A robot's base turns a little more than a full circle. At the end of its travel a pin under the turning part pushes this slider along a channel into a buffer, from either direction. Heights are from the channel's centreline.
- Channel 42 × 42 and 274 long, closed at the back by a plate, with a 50 mm buffer at each end. The slider needs 52 mm of travel each way.
- The pin, 26 mm thick, hangs from above down to height 40. It crosses 11 mm in front of the back plate, and 23 mm to one side of the channel's middle.
- A slot in the channel's roof is open 28.6 mm out from the back plate.
- The disc above turns at height 78.
- A crash brings up to 33 kN. The slider must survive it and still slide.
- 1,500 a year.

Between the buffers 174 mm are free. Less 52 each way, that leaves a body 70 long, and 41.4 square gives it 0.6 of play in the channel.

A horn, flush with one end of the body, reaches up through the slot to meet the pin. It is 28 deep, 24 wide and 53 high, and ends 4 mm under the disc. The pin bears on it about 36 mm above the body, so a crash bends it with 33 × 36 = 1,190 N m. On 28 × 24 that is about 440 MPa. Mild steel would fold, so I use tempered 42CrMo4.

Body and horn are milled from one piece of flat bar; a weld would lie just where the stress is highest. A sharp corner at the horn's root would at least double the stress there, to 880 MPa or more. Tempered 42CrMo4 this thick yields at about 650, so a crash could start a crack. The foot of the horn therefore has a 3 mm radius on the side that faces the body's other end; the slot has room for it. A radius of an eighth of the horn's width still raises the stress about 1.8 times, to 1.8 × 440 = 790 MPa. So a thin skin yields there, but the steel behind it holds. The foot's front stays sharp, as the slot's edge passes too close, and I want the whole root inspected after a test crash.

The body's length also steadies it, since the pin pushes well above the buffers and tries to tip it.

CAD program (CadQuery, mm):

```python
"""Stop slider. y is up, from the channel's centreline; x runs along the channel, and z out from the body's back face, which lies at the back plate."""

import cadquery as cq

SLIDER, HORN, HORN_OFF = (70, 41.4), (24, 28, 53), 23  # length and side; length, width and height; from the slider's middle
ROOT_X, ROOT_Y, ROOT_R = HORN_OFF - HORN[0] / 2, SLIDER[1] / 2, 3  # the inner corner at the horn's foot, and its radius

slider = cq.Workplane("XY").box(SLIDER[0], SLIDER[1], SLIDER[1], centered=(True, True, False))

horn = (
    cq.Workplane("XY")
    .moveTo(ROOT_X - 2 * ROOT_R, ROOT_Y - ROOT_R)
    .lineTo(ROOT_X - 2 * ROOT_R, ROOT_Y)
    .lineTo(ROOT_X - ROOT_R, ROOT_Y)
    .tangentArcPoint((ROOT_X, ROOT_Y + ROOT_R), relative=False)
    .lineTo(ROOT_X, ROOT_Y + HORN[2])
    .lineTo(ROOT_X + HORN[0], ROOT_Y + HORN[2])
    .lineTo(ROOT_X + HORN[0], ROOT_Y - ROOT_R)
    .close()
    .extrude(HORN[1])
)

result = slider.union(horn)
```
